This is the left outer panel of a floor-standing incubator, from 72 to 2,032 mm above the floor and 735.8 mm deep, wiped daily with 70% ethanol; 400 a year. With heights from the floor, y from the cabinet's front face and "in" from the panel's outer face, it meets the base's M4 nuts (height 100, y = 48 to 688 in steps of 80), the back panel's screws (20.5 in, heights 120 to 1,960 in steps of 460), the top cover's (24.5 in, y = 58.5, 368.5 and 678.5), the header bracket's (30.5 in, heights 1,870 and 1,980; the lower one passes through the panel and bites in the component mount behind it), and a port sleeve of 66.3 mm diameter at y = 353, height 1,335, with four screws on an 82 mm circle. The back flange carries an M4 earth stud, 20.5 in at height 2,000, and four blanking screws close 3.2 mm holes in the panel's face at y = 80 and 133, heights 1,741 and 1,887. On its front, a door-frame strip needs a bed from 24.5 in, and the door's strike, with a 70 mm foot and M4 screws 12.5 in at heights 1,060 and 1,110, pulls forward with up to 310 N.

Most of what meets this panel is fixed to its edges, so it has 40 mm flanges at front, back and top. They also keep a tall, thin sheet straight. It is laser-cut and folded from 1.2 mm HC300LA and powder coated, with the earth stud's seat masked; no chamber water reaches it, so stainless would bring nothing.

The front flange leaves the door-frame strip a bed of 40 − 24.5 = 15.5 mm. The strike sits near the fold, with a lever of only 11.3 mm to the panel. At 310 N over its 70 mm foot that still bends the flange to 310 × 11.3 / (70 × 1.2² / 6) = 209 MPa. DC01 may yield at as little as 140 MPa, so a flange of it could be loaded 49% over its yield and stay bent. The sheet is therefore HC300LA, which yields at 300 MPa or more, 1.4 times the stress here, and still folds to the top flange's inner radius of 1.2 mm. The strike's pull is still to be tested on it.

The strike's screws go into clinched M4 nuts, because 1.2 mm of sheet would hold less than two turns of thread. Cover, back and sleeve use tapping screws in 3.2 mm holes.

The port hole is 68.3 mm, 1 mm clear round the sleeve. The top flange stops 4.2 mm short of front and back, so the corners fold without welding.

The part in CadQuery (millimetres):

```python
"""Left side, folded from 1.2 mm HC300LA. x is measured from the cabinet's middle, so the panel's outer face is at x = -482.5; y is from the cabinet's front face and z from the floor."""

import cadquery as cq

HANDS = (-1, 1)
CLEAR, PILOT = 5, 3.2  # CLEAR passes M4 and 4.2 tapping screws; 4.2 tapping screws bite in PILOT
CLINCH = {4: (5.4, 7.9, 2), 6: (8.7, 11, 4)}  # self-clinching nuts: hole, across, high
WIDTH, DEPTH, HEIGHT, UNDER, SKIN, FLANGE, CORNER_R = 965, 737, 2032, 72, 1.2, 40, 3
SIDE, REAR = WIDTH / 2, DEPTH - SKIN
PORT_Z = 1335
PORT_OD = 66.3
PORT_PCD = 82
LINER_T = 1
LINER_Y = (20, 687)
BACK_WALL = LINER_Y[1] - LINER_T
MID_Y = (LINER_Y[0] + BACK_WALL) / 2
LATCH_Z = 1085

EARTH = (-462, 2000)  # earth stud
BASE_SCREWS = [(48 + 80 * k, 100) for k in range(9)]
BLANK_SCREWS = [(y, z) for y in (80, 133) for z in (1741, 1887)]
BACK_SCREWS = [(-462, 120 + 460 * k) for k in range(5)]
ANGLE_Z = 1925  # middle of the header's two angles
ANGLE_SCREWS = [(-452, ANGLE_Z + k * 55) for k in HANDS]
COVER_SCREWS = [(-458, DEPTH / 2 + y) for y in (-310, 0, 310)]
STRIKE_SCREWS = [(-470, LATCH_Z + k * 25) for k in HANDS]


def holes(wall, points, d, reach=10):
    return wall.pushPoints(points).circle(d / 2).extrude(reach, both=True)


hand = -1
x = hand * SIDE

# side wall with its front and rear flanges
body_h = HEIGHT - 2 * SKIN - UNDER
channel = (
    cq.Workplane("XY", origin=(x, 0, UNDER))
    .box(FLANGE, REAR, body_h, centered=False)
    .edges("<X and |Z")
    .fillet(CORNER_R + SKIN)
    .cut(
        cq.Workplane("XY", origin=(x + SKIN, SKIN, UNDER))
        .box(FLANGE, REAR - 2 * SKIN, body_h, centered=False)
        .edges("<X and |Z")
        .fillet(CORNER_R)
    )
)

# top flange, between the corner bends
top_y = CORNER_R + SKIN
top_w = REAR - 2 * top_y
top = (
    cq.Workplane("XY", origin=(x, top_y, UNDER))
    .box(FLANGE, top_w, HEIGHT - UNDER, centered=False)
    .edges("<X and >Z")
    .fillet(2 * SKIN)
    .cut(
        cq.Workplane("XY", origin=(x + SKIN, top_y, UNDER))
        .box(FLANGE, top_w, HEIGHT - SKIN - UNDER, centered=False)
        .edges("<X and >Z")
        .fillet(SKIN)
    )
)

side_wall = cq.Workplane("YZ", origin=(x, 0, 0))
front_wall = cq.Workplane("XZ")
rear_wall = cq.Workplane("XZ", origin=(0, REAR, 0))
top_wall = cq.Workplane("XY", origin=(0, 0, HEIGHT))
port_screws = (
    cq.Workplane("YZ", origin=(x, MID_Y, PORT_Z))
    .polarArray(PORT_PCD / 2, 0, 360, 4)
    .circle(PILOT / 2)
    .extrude(10, both=True)
)

result = (
    channel.union(top)
    .cut(holes(side_wall, BASE_SCREWS, CLEAR))
    .cut(holes(front_wall, ANGLE_SCREWS[:1], CLEAR))
    .cut(holes(side_wall, BLANK_SCREWS, PILOT))
    .cut(holes(rear_wall, BACK_SCREWS, PILOT))
    .cut(holes(front_wall, ANGLE_SCREWS[1:], PILOT))
    .cut(holes(top_wall, COVER_SCREWS, PILOT))
    .cut(port_screws)
    .cut(holes(front_wall, STRIKE_SCREWS, CLINCH[4][0]))
    .cut(holes(rear_wall, [EARTH], 4))
    .cut(holes(side_wall, [(MID_Y, PORT_Z)], PORT_OD + 2))
)
```
